Spatter and dust fall on the two main motors at a welding robot's shoulder. Please design their cover. Datum: the vertical axis at the base's underside; x forward, y left, z up.

One motor, 130 mm square, lies along y at x 75, z 425, from y 5 to 210. It is flanged to an iron drum on the same axis, 228 mm across, from y -72 to 2. The other stands upright at (-85, 85), from z 290 to 495; its lower part may stay open. The lower arm sweeps everything beyond y = -110.

These hold the cover:
- a pad at z 541 with M6 threads at (60, -6) and (88, -6);
- two M5 bosses at the front, at x about 200 and 197, y -16, z 342 and 392;
- a steel stay with its top at z 500 and holes for M5 screws from below, at (-2, 160) and (152, 122).

It must come off for motor service and must not feed a flame. 1,000 a year.

A thousand large, light shells a year justify a mould, so this is ABS of V0 grade with 3 mm walls. An inside that is merely the skin shifted 3 mm along x, y and z at once would thicken the wall to about 4.5 mm where the sides round into the crown. That band would cool late and might sink. So the sides of the inside move only inward and its crown only down, and the round between them is a little fuller. This keeps the wall at 3 mm, measured square to the skin, within 0.15 mm. The shape is a dome that narrows toward a flat crown at z 546, so it draws straight off the core. The gate is in the crown.

The dome is cut off at y = -34, well short of the sweeping arm. Its rim runs at z 370 and drops to 308 at the front, to reach the two bosses there. Over the upright motor the rim is cut aslant.

Two seats under the crown, 5 mm thick together with its wall, rest on the pad at 541. Two posts, 11 mm across at the tip, reach down to the stay at 500 and hold M5 inserts. Their screws come from below, so no head shows above them. The two front holes lie across the mould's draw. Drilling them in a jig avoids slides in the tool.

CAD program (build123d, mm):

```python
"""Shoulder cover."""

import math
from collections import namedtuple
from functools import cache
from build123d import *

X, Y, Z = Vector(1, 0, 0), Vector(0, 1, 0), Vector(0, 0, 1)
ORIGIN = Vector(0, 0, 0)
CLEARANCE = {4: 4.5, 5: 5.5, 6: 6.6, 8: 9, 10: 11, 12: 13.5, 16: 17.5, 20: 22}
COUNTERBORE = {4: 8, 5: 10, 6: 11, 8: 14, 10: 17, 12: 19, 16: 32}
Bolts = namedtuple("Bolts", "spots way d length grip standard", defaults=["ISO4762"])


def facing(at, way):
    """The plane through a point that looks along way."""
    return Plane(Vector(at), x_dir=Y if abs(way.X) > 0.5 else X, z_dir=way)


def grid_of(xs, ys, zs):
    return [Vector(x, y, z) for x in xs for y in ys for z in zs]


CROWN = 541  # the pad on top of the drum
SHOULDER_BOSS, COVER_WASHER = 5, (6.4, 18, 1.6)  # ISO 7093
SHOULDER_SCREWS = Bolts(grid_of((60, 88), [-6], [CROWN]), Z, 6, 16, SHOULDER_BOSS + COVER_WASHER[2], "ISO7380")
FLAP_SCREWS_AT = [(-16, 342), (-16, 392)]  # y, z on the cover's front
STAY_LEVEL = 496
STAY_SHEET = 4
DOME_SCREWS = Bolts([Vector(x, y, STAY_LEVEL + STAY_SHEET) for x, y in ((-2, 160), (152, 122))], -Z, 5, 12, STAY_SHEET)
DOME_POST, INSERT = (11, 50), (6, 10)
COVER_WALL = 3
SHOULDER_PLAN = (-188, 205, -190, 262)  # x from, to, y from, to of the dome, which is cut off toward the arm
SHOULDER_LEAN = 0.3  # its crown lies forward by this share of the inset
SHOULDER_RISE, SHOULDER_FULLNESS = [(300, 0), (546, 7), (546, 140)], 1.65  # z and inset of the rim, the corner and the crown; weight of the corners
SHOULDER_FILL = 0.006  # added to that weight for each mm of wall, so that the inside keeps its distance round the corners
SHOULDER_EDGE, SHOULDER_SKIRT, SHOULDER_FLAP = -34, 370, 308
FEATURES = []


def note(kind, **sizes):
    FEATURES.append({"kind": kind, **sizes})


def boss(at, way, d, depth, draft=3):
    """A tapered boss or pin with its top at a point, widening away from it."""
    return Solid.make_cone(d / 2, d / 2 + depth * math.tan(math.radians(draft)), depth, Plane(Vector(at), z_dir=-way))


def block(xs, ys, zs):
    return Solid.make_box(*(max(v) - min(v) for v in (xs, ys, zs)), Plane((min(xs), min(ys), min(zs))))


def chamfered(profile):
    """The corners of a profile that is given as (radius, height) or (radius, height, chamfer)."""
    corners = []
    for before, here, after in zip([profile[-1], *profile], profile, [*profile[1:], profile[0]]):
        p = Vector(*here[:2])
        corners += [p + (Vector(*q[:2]) - p).normalized() * here[2] for q in (before, after)] if len(here) > 2 else [p]
    return [(p.X, p.Y) for p in corners]


def spun(profile, way=Z, at=ORIGIN):
    """A solid of revolution."""
    plane = facing(at, way)
    return Solid.revolve(Face(Wire.make_polygon([plane.from_local_coords((r, 0, h)) for r, h in chamfered(profile)])), 360, Axis(plane.origin, way))


def outline(corners, radius=0):
    """A closed polygon in space, its corners rounded by one radius or by one each."""
    points, arcs = [Vector(p) for p in corners], []
    if not radius:
        return Wire.make_polygon(points)
    for a, b, c, r in zip([points[-1], *points], points, [*points[1:], points[0]], radius if isinstance(radius, (tuple, list)) else [radius] * len(points)):
        u, v = (a - b).normalized(), (c - b).normalized()
        half = math.radians(u.get_angle(v)) / 2
        arcs.append((b + u * (r / math.tan(half)), b + (u + v).normalized() * (r / math.sin(half) - r), b + v * (r / math.tan(half))))
    return Wire([edge for arc, after in zip(arcs, [*arcs[1:], arcs[0]]) for edge in (Edge.make_three_point_arc(*arc), Edge.make_line(arc[2], after[0]))])


def oblong(u0, u1, v0, v1):
    return [(u0, v0), (u1, v0), (u1, v1), (u0, v1)]


def at_x(x, corners):
    return [Vector(x, y, z) for y, z in corners]


def at_y(y, corners):
    return [Vector(x, y, z) for x, z in corners]


def cut(*solids):
    add(list(solids), mode=Mode.SUBTRACT, clean=False)


def drilled(spots, way, d, depth, flat=False, reamed=False):
    note("drilled", spots=spots, way=way, d=d, depth=depth, flat=flat, reamed=reamed)
    cut(*(spun([(0, -depth - (0 if flat else 0.18 * d)), (d / 2, -depth), (d / 2, 0), (0, 0)], way, p) for p in spots))


def cleared(bolts, sunk=0, from_joint=False):
    """The clearance holes of a set of screws, counterbored by sunk."""
    if sunk:
        drilled([p + bolts.way * (bolts.grip + sunk) for p in bolts.spots], bolts.way, COUNTERBORE[bolts.d], sunk, flat=True)
    spots, way = (bolts.spots, -bolts.way) if from_joint else ([p + bolts.way * bolts.grip for p in bolts.spots], bolts.way)
    drilled(spots, way, CLEARANCE[bolts.d], bolts.grip + 0.5)


@cache
def shoulder_dome(wall=0):
    """Four patches that are conics in plan and in section, round a flat crown. With wall: the room inside, that far from the skin, within 0.15."""
    (x0, x1, y0, y1), weights = SHOULDER_PLAN, (1, SHOULDER_FULLNESS + SHOULDER_FILL * wall, 1)
    rim, crown = SHOULDER_RISE[0], SHOULDER_RISE[-1]

    def poles(z, by, u, v):
        down, inward = wall * (z > rim[0]), wall * (by < crown[1])  # the rim only moves in, and the crown only down
        middle, half = Vector((x0 + x1) / 2 + SHOULDER_LEAN * by, (y0 + y1) / 2, z - down), [(b - a) / 2 - by - inward for a, b in ((x0, x1), (y0, y1))]
        return [middle + Vector(u * half[0] * i, v * half[1] * j) for i, j in ((1, 0), (1, 1), (0, 1))]

    quarters = oblong(-1, 1, -1, 1)
    patches = [Face.make_bezier_surface([poles(*level, *q) for level in SHOULDER_RISE], [[a * b for a in weights] for b in weights]) for q in quarters]
    ends = [Face(Wire([Edge.make_bezier(*poles(*level, *q), weights=list(weights)) for q in quarters])) for level in SHOULDER_RISE[::2]]
    return Solid(Shell(patches + ends))


@cache
def shoulder_opening():
    """All that is cut off the dome: toward the arm, under the skirt, and aslant over the upright motor."""
    with BuildPart() as opening:
        add(block((-240, 260), (-240, SHOULDER_EDGE), (280, 580)))
        add(Solid.extrude(Face(outline(at_y(-240, [(-240, 280), (260, 280), (260, SHOULDER_FLAP), (135, SHOULDER_FLAP), (66, SHOULDER_SKIRT), (-240, SHOULDER_SKIRT)]))), Y * 560))
        add(Solid.extrude(Face(outline(at_x(-240, [(-100, 300), (215, 300), (215, SHOULDER_SKIRT), (20, 474), (-100, 464)]))), X * 240))
    return opening.part


@cache
def flap_screws():
    """The screws in the cover's front, each square to its skin."""
    sets = []
    for y, z in FLAP_SCREWS_AT:
        head, way = max(shoulder_dome().find_intersection_points(Axis((0, y, z), X)), key=lambda hit: hit[0].X)
        way, grip = way * math.copysign(1, way.X), COVER_WALL + 0.2
        sets.append(Bolts([head - way * grip], way, 5, 12, grip, "ISO7380"))
    return sets


def shoulder_bosses():
    """Two seats on the crown, and two posts that reach down to the stay."""
    crown = [spun([(0, 0), (8, 0), (9, 3), (7, SHOULDER_BOSS - 0.5), (0, SHOULDER_BOSS - 0.5)], Z, p) for p in SHOULDER_SCREWS.spots]
    return crown + [(boss(p, -Z, *DOME_POST, 0.6) & shoulder_dome(COVER_WALL / 2)).solid() for p in DOME_SCREWS.spots]


def shoulder_pins():
    """The crown's holes, and the posts' bores with the seats of their inserts."""
    r, seat = INSERT[0] / 2, INSERT[1]
    bores = [spun([(0, -1), (r, -1), (r, seat), (r - 0.6, DOME_POST[1]), (0, DOME_POST[1])], Z, p) for p in DOME_SCREWS.spots]
    return moulded_holes(SHOULDER_SCREWS) + [(bore & shoulder_dome(COVER_WALL - 0.5)).solid() for bore in bores]


def moulded_holes(bolts):
    return [boss(p - bolts.way, -bolts.way, CLEARANCE[bolts.d], bolts.grip + 2, 1) for p in bolts.spots]


with BuildPart() as cover:
    add(shoulder_dome())
    cut(shoulder_opening())
    cut(shoulder_dome(COVER_WALL))
    add(shoulder_bosses())
    cut(*shoulder_pins())
    for bolts in flap_screws():
        cleared(bolts)

result = cover.part
```
